This is the rear wall of an 850 mm wide laser cabinet, 120 a year, and it wraps both rear corners at the worktop's 15 mm radius as far as side openings that start 80 mm from the rear face. With x from the centreline (right seen from the front) and z from its lower edge, the worktop's underside is at z 698 and may sit 2 mm out; a 380 x 520 mm electrical plate centred on x 130, z 370 and a 190 mm wide pump at x -22 go in from behind, under a 580 x 630 mm cover centred on x 70, z 342. Two 120 mm fans, with screws 105 mm square, blow out at x -285, z 150 and 510, and fingers must not reach them. It also holds a mains inlet (27.5 x 32 mm, screws 40 mm apart) at x -355, z 602, a switch (screws 36 mm square) at x -260, z 615 on a 6 mm shaft, and a 16 mm socket at x -250, z 245.

One 1.5 mm DC01 sheet, laser cut and bent with a radius punch, gives wall and both corners without a seam. It is welded to the frame and powder coated with it.

The sheet is 695 mm high, which leaves 3 mm under the worktop. That takes up the 2 mm scatter, and sealant fills it.

The 540 x 590 mm opening passes the electrical plate with 7 mm to spare above and 20 mm at its right, and reaches far enough left for the pump. The cover laps it by 20 mm all round. Six 5.4 mm holes take press-in M4 nuts, because 1.5 mm of sheet holds only two turns of thread.

The fan guards are cut straight into the wall: 13 slots each, 5.5 mm high, too narrow for a finger. They open about 6,550 mm² of a 112 mm circle, or two thirds, and save two separate grilles.

The part in FreeCAD (millimetres):

```python
"""Rear skin."""

import math
import FreeCAD as App
import Part
from FreeCAD import Vector

FRONT = Vector(0, -1, 0)
SIDES = (1, -1)
CLEAR = {3: 3.4, 4: 4.5, 5: 5.5, 6: 6.6, 8: 9}
CLINCH_HOLE = 5.4
WIDTH, DEPTH, TOP, BOTTOM = 850, 650, 800, 100
SHEET, CORNER_R = 1.5, 15
SIDE_OPENING = 490
WORKTOP_T = 2
BASE_GAP = 3
BASE_TOP = TOP - WORKTOP_T
SKIN_TOP = BASE_TOP - BASE_GAP
HATCH_X, HATCH_Z, HATCH_W, HATCH_H, HATCH_LAP = 70, 442, 540, 590, 20
FANS = {"upper fan": (-285, 610), "lower fan": (-285, 250)}
FAN_HOLES = 105
INLET_AT, INLET_CUT, INLET_SCREWS = (-355, 702), (27.5, 32), 40  # fused IEC C14 inlet
MAIN_SWITCH_AT, INTERLOCK_AT = (-260, 715), (-250, 345)  # the isolator is just under the worktop's edge
CAM_HOLES = (36, 36)
CAM_HOLE = 10


def grid(size):
    """The four corners of a rectangular pattern."""
    return [(a * size[0] / 2, b * size[1] / 2) for a in SIDES for b in SIDES]


def holes(points, d):
    return [Part.makeCylinder(d / 2, SHEET, p, FRONT) for p in points]


def slab(w, h, r, place):
    """A pocket with round corners, through the wall."""
    box = Part.makeBox(w, SHEET, h, place + Vector(-w / 2, -SHEET, -h / 2))
    corners = [e for e in box.Edges if abs(e.CenterOfMass.y + SHEET / 2) < 1e-6]
    return box.makeFillet(r, corners)


def slot(length, h, place):
    """A level slot with round ends, through the wall."""
    r = h / 2
    x = length / 2 - r
    a, b = place + Vector(-x, 0, -r), place + Vector(x, 0, -r)
    c, d = place + Vector(x, 0, r), place + Vector(-x, 0, r)
    outline = Part.Wire([
        Part.LineSegment(a, b).toShape(),
        Part.Arc(b, place + Vector(x + r, 0, 0), c).toShape(),
        Part.LineSegment(c, d).toShape(),
        Part.Arc(d, place + Vector(-x - r, 0, 0), a).toShape(),
    ])
    return Part.Face(outline).extrude(FRONT * SHEET)


def wrap_block(inset):
    """The space within the wrap's outer face, less an inset, with both round corners."""
    x, back = WIDTH / 2 - inset, -(DEPTH - SIDE_OPENING) / 2
    height = SKIN_TOP - BOTTOM
    block = Part.makeBox(2 * x, -inset - back, height, Vector(-x, back, 0))
    corners = [e for e in block.Edges
               if abs(e.CenterOfMass.y + inset) < 1e-6 and abs(e.CenterOfMass.z - height / 2) < 1e-6]
    return block.makeFillet(CORNER_R - inset, corners)


def skin_wrap():
    """A wall with both round corners; its outer face lies on y = 0 and its returns point to the front."""
    return wrap_block(0).cut(wrap_block(SHEET))


HATCH_SCREWS = [(s * (HATCH_W + HATCH_LAP) / 2, k * (HATCH_H / 2 - 30)) for s in SIDES for k in (-1, 0, 1)]


def on_wall(place, dx=0, dz=0):
    return Vector(place[0] + dx, 0, place[1] + dz - BOTTOM)


cuts = [slab(HATCH_W, HATCH_H, 5, on_wall((HATCH_X, HATCH_Z)))]
cuts += holes([on_wall((HATCH_X, HATCH_Z), *p) for p in HATCH_SCREWS], CLINCH_HOLE)
cuts.append(slab(*INLET_CUT, 1, on_wall(INLET_AT)))
cuts += holes([on_wall(INLET_AT, s * INLET_SCREWS / 2) for s in SIDES], CLEAR[3])
cuts += holes([on_wall(MAIN_SWITCH_AT)], CAM_HOLE)
cuts += holes([on_wall(MAIN_SWITCH_AT, x, z) for x, z in grid(CAM_HOLES)], CLEAR[4])
cuts += holes([on_wall(INTERLOCK_AT)], 16.2)
for fan in FANS.values():
    cuts += holes([on_wall(fan, x, z) for x, z in grid((FAN_HOLES, FAN_HOLES))], CLEAR[4])
    for z in range(-48, 49, 8):  # finger guard of the fan
        cuts.append(slot(2 * math.sqrt(56**2 - z**2), 5.5, on_wall(fan, 0, z)))

result = skin_wrap().cut(cuts)
Part.show(result)
```
